- Job: joins welding tools to the last reducer of a robot arm.
- Datum: the reducer's output face, 44 mm across. It has a central recess 14 mm wide and 4 deep, six M4 threads on a 22 mm circle (the first 30° from the dowel), and a 3 mm dowel 11 mm off the axis that must be held in this part.
- Behind the datum the reducer's case stands still: its face, 73 mm across, is 4 mm back, and its screw heads, on a 66.5 mm circle, are 1 mm back.
- Tool side: ISO 9409-1-50-4-M6, face 14 mm from the datum. Four M6 on 50 mm, pilot 31.5 H7, dowel 6 H7 at 90° to the reducer's dowel.
- A 4 mm gauge pin enters the rim 7 mm from the datum, in line with the reducer's dowel.
- Load: 10 kg, 120 mm ahead of the tool face and 120 mm off axis; 34 N m peak torque.
- Spatter and frequent tool changes; the faces must stay bare.
- 300 a year.

Two standard faces only 14 mm apart leave one real question: where the reducer's screw heads go. I sink them in the tool's pilot bore. The bore is 10 mm deep; the M4 heads take 4 and leave 6 for the tool's pilot. A 4 mm floor remains under the heads.

The outside is 63 mm, which leaves 3.5 mm of metal beyond the M6 threads. These go right through, so they can be cleaned. Tool screws must reach no more than 14 mm into them: a longer one can strike the reducer's fixed case, 4 mm behind, and jam the axis. A 3 mm spigot centres the part in the reducer.

Six M4 at about 4 kN each hold 6 × 4000 × 0.15 × 0.011 = 40 N m by friction, above the 34 N m peak, so the dowel only sets the angle. Its hole has a 1 mm recess at the joint for the pin's collar.

It is turned and drilled from stainless 303, which machines freely and needs no paint on its fits.

CAD program (CadQuery, mm):

```python
"""Tool flange. Z = 0 is the wrist centre, so the datum, the reducer's output face, is at Z = 113; the tool is toward +Z, the reducer's dowel toward +X."""

import math
import cadquery as cq

HAND = 127  # wrist centre to the tool face
LEAD = 0.5  # lead-in of seats and spigots

FLANGE_D, FLANGE_BACK = 63, 113  # ISO 9409-1-50-4-M6
SLIP = 0.03  # a spigot is this much under its bore
PIN_RECESS = (1.5, 1)
ZERO_HOLE = (4, 8)  # diameter, depth; each axis has a reamed pair, one in each link, that the mastering gauge enters at its zero

OUTPUT_BOLTS_D, OUTPUT_BOLT, OUTPUT_CLEARANCE = 22, 4, 4.5
OUTPUT_PIN_D, OUTPUT_PIN_X = 3, 11
J6_ZERO = (66, 120)
TOOL_PILOT, TOOL_BOLTS_D, TOOL_BOLT, TOOL_DOWEL, TOOL_HOLE = (31.5, 6), 50, 6, 6, 10  # ISO 9409-1-50-4-M6; the pilot's depth is free above the screws
TOOL_SPIGOT = (14, 3)
TOOL_FLOOR = HAND - TOOL_PILOT[1] - OUTPUT_BOLT


def hole(d, depth, reamed=False, jig=False):
    """A hole from z = 0 downward that ends in the drill's point: 140 degrees on the machines, 118 in a jig."""
    r = d / 2 - (0.1 if reamed else 0)
    wide = (depth if jig else depth - 1) if reamed else 0
    points = [(0, 0), (d / 2, 0)]
    if wide:
        points += [(d / 2, -wide), (r, -wide)]
    if wide < depth:
        points.append((r, -depth))
    points.append((0, -depth - r * math.tan(math.radians(31 if jig else 20))))
    return cq.Workplane("XZ").polyline(points).close().revolve(360, (0, 0, 0), (0, 1, 0))


start = FLANGE_BACK - TOOL_SPIGOT[1]
spigot_r = (TOOL_SPIGOT[0] - SLIP) / 2
flange_r = FLANGE_D / 2
bore_r = TOOL_HOLE / 2
pilot_r = TOOL_PILOT[0] / 2

section = [
    (spigot_r - LEAD, start),
    (spigot_r, start + LEAD),
    (spigot_r, FLANGE_BACK),
    (flange_r - LEAD, FLANGE_BACK),
    (flange_r, FLANGE_BACK + LEAD),
    (flange_r, HAND - LEAD),
    (flange_r - LEAD, HAND),
    (pilot_r + LEAD, HAND),
    (pilot_r, HAND - LEAD),
    (pilot_r, TOOL_FLOOR),
    (bore_r + LEAD, TOOL_FLOOR),
    (bore_r, TOOL_FLOOR - LEAD),
    (bore_r, start + LEAD),
    (bore_r + LEAD, start),
]

flange = (
    cq.Workplane("XZ")
    .polyline(section)
    .close()
    .revolve(360, (0, 0, 0), (0, 1, 0))
    .faces(">Z")
    .workplane(origin=(0, 0, HAND))
    .polarArray(OUTPUT_BOLTS_D / 2, 30, 360, 6)
    .hole(OUTPUT_CLEARANCE)
    .pushPoints([(OUTPUT_PIN_X, 0)])
    .hole(OUTPUT_PIN_D)
    .polarArray(TOOL_BOLTS_D / 2, 45, 360, 4)
    .hole(TOOL_BOLT)
)

tool_dowel = hole(TOOL_DOWEL, 9, reamed=True).translate((0, TOOL_BOLTS_D / 2, HAND))
pin_recess = (
    hole(OUTPUT_PIN_D + PIN_RECESS[0], PIN_RECESS[1], jig=True)
    .rotate((0, 0, 0), (1, 0, 0), 180)
    .translate((OUTPUT_PIN_X, 0, FLANGE_BACK))
)
zero_hole = (
    hole(*ZERO_HOLE, reamed=True, jig=True)
    .rotate((0, 0, 0), (0, 1, 0), 90)
    .translate((flange_r, 0, J6_ZERO[1]))
)

result = flange.cut(tool_dowel).cut(pin_recess).cut(zero_hole)
```
